Behind the wedge of a wire bonder, a small clamp grips aluminium or gold wire of 18 to 75 µm, and we need its fixed jaw. Seen from the wedge's tip, the wire climbs backward at 30° or 45° in the wedge's centre plane, where the gripping face must lie, and the clamp's arm offers a flat face 8.5 mm to the left; through it comes a solenoid's M3 nose, 10.5 mm back and 8.5 mm up, which enters the jaw by 5 mm and sends a 1.6 mm plunger on to the moving jaw, while an M2 stud for the closing spring stands 5.5 mm back at the same height. The horn passes 14 mm above the tip and the wedge's shank is 1.6 mm thick. To feed, tear or thread the wire, the clamp swings up to 6.3° backward and up, about a cross axis 26 mm above the tip and 8 mm in front of it. The grip is 1 N, the wire must not be scored, and 300 jaws a year will do.

The jaw is a block with a thin tip. The block fills 8.3 of the 8.5 mm between arm and wire plane. It is 10.5 mm long and 5.5 mm high, enough for the M3 and M2 threads side by side. The solenoid's nose screws into it through the arm, so one thread holds both parts, and the plunger passes through the same hole. At rest the block's top is about 3 mm under the horn, and its front 2.2 mm behind the wedge. At the end of the swing the top's rear corner still clears the horn, by about 0.4 mm.

Close to the wedge the wire runs low, so a 1.5 mm thick tip reaches down to 2.3 mm above the bond. Its face widens upward and backward to suit both feed angles. A wire at 30° lies on it for about 4.2 mm, one at 45° for about 2.7 mm.

Wire is drawn over this face at every bond, and a groove would score it or let it slip. I therefore mill the jaw from 16MnCr5, case-harden it and grind the face flat.

Only the tip's face lies in the wire's plane. Behind it, and from 5.7 mm above the bond upward, the jaw is set back by 0.2 mm, because the M3 hole opens there and a wire at 45° passes 1.4 mm from its axis: on a face in one plane it would run over the thread's edge by 0.1 mm. Sharp edges on the tip would score the wire too, so those of its face are rounded to 0.1 mm and polished after grinding.

CAD program (build123d, mm):

```python
"""Fixed jaw. The origin lies on the clamp's swing axis, in the wire's plane; x points forward, y to the right and z up. The wedge's tip is at (-8, 0, -26)."""

from build123d import *

X, Y, Z = Vector(1, 0, 0), Vector(0, 1, 0), Vector(0, 0, 1)
ADD = Mode.ADD
CUT = Mode.SUBTRACT
HERE = [Location()]


def seat(at, out=Z, across=None):
    """A place whose z axis points out of the work, as a screw's head does."""
    return Location(Plane(origin=at, z_dir=out, x_dir=across))


def raised(seats, by):
    return [s * Pos(0, 0, by) for s in seats]


def within(frames, seats):
    return [f * s for f in frames for s in seats]


CLAMP_ARM_Y = (-11.5, -8.5)
CLAMP_COIL = (-18.5, -17.5)
CLAMP_STUD = (-13.5, -17.5)
JAW_T = 4
JAW_RELIEF = 0.2
JAW_EDGE = 0.1  # polished after grinding, as the wire runs over it
JAW_TIP = (1.5, -20.3)
JAW_HOLES = (1.6, 2.2)


def block(xs, ys, zs, mode=ADD, at=HERE):
    with Locations(*within(at, [Pos(sum(xs) / 2, sum(ys) / 2, sum(zs) / 2)])):
        Box(*(abs(b - a) for a, b in (xs, ys, zs)), mode=mode)


def rounds(seats, d, z0, z1, mode=ADD):
    with Locations(*raised(seats, (z0 + z1) / 2)):
        Cylinder(d / 2, abs(z1 - z0), mode=mode)


def bores(seats, d, z0, z1):
    rounds(seats, d, z0, z1, CUT)


def across(x, z):
    """An axis along y through x and z; heights along it are values of y."""
    return [seat((x, 0, z), Y, X)]


def outline(*corners):
    """A closed sketch through (u, v) or (u, v, corner radius)."""
    with BuildSketch(mode=Mode.PRIVATE) as sketch:
        Polygon(*[c[:2] for c in corners], align=None)
        for c in corners:
            if len(c) > 2 and c[2] > 0:
                fillet(sketch.vertices().sort_by_distance((*c[:2], 0))[0], c[2])
    return sketch.sketch


def prism(sketch, plane, a, b, taper=0):
    """The sketch on the plane, drawn from height a to b, narrowing toward b."""
    face = sketch.face() if sketch.face().normal_at().Z > 0 else -sketch.face()
    solid = Solid.extrude_taper(face, Z * abs(b - a), taper) if taper else Solid.extrude(face, Z * abs(b - a))
    return plane.offset(a) * (solid if solid.center().Z * (b - a) > 0 else solid.mirror(Plane.XY))


def side(sketch, y0, y1, mode=ADD, taper=0):
    add(prism(sketch, Plane.XZ, -y0, -y1, taper), mode=mode)


moving = False
stock = 0

(s, thick), (tip, root) = (1, JAW_T) if moving else (-1, -CLAMP_ARM_Y[1]), JAW_TIP
with BuildPart() as jaw:
    side(outline((-21.5, -14.8), (-11, -14.8), (-11, -20), (-12, -23.7), (-14, -23.7), (-17, root, 2), (-21.5, root)), -s * stock, s * thick)
    block((-22, -10), (s * tip, s * thick), (-24, root), CUT)
    if moving:
        block((-22, -10), (-1, JAW_RELIEF), (root, -14), CUT)
    else:  # only the tip's face stays in the wire's plane, so the wire clears the edge of the M3 hole
        side(outline((-22, -24), (-16.3, -24), (-16.3, root), (-10, root), (-10, -14), (-22, -14)), 1, -JAW_RELIEF, CUT)
        fillet(jaw.faces().sort_by(Axis.Y)[-1].edges(), JAW_EDGE)
    for hole, d in zip((CLAMP_COIL, CLAMP_STUD), JAW_HOLES if moving else (3, 2)):
        bores(across(*hole), d, -thick, thick)

result = jaw.part
```
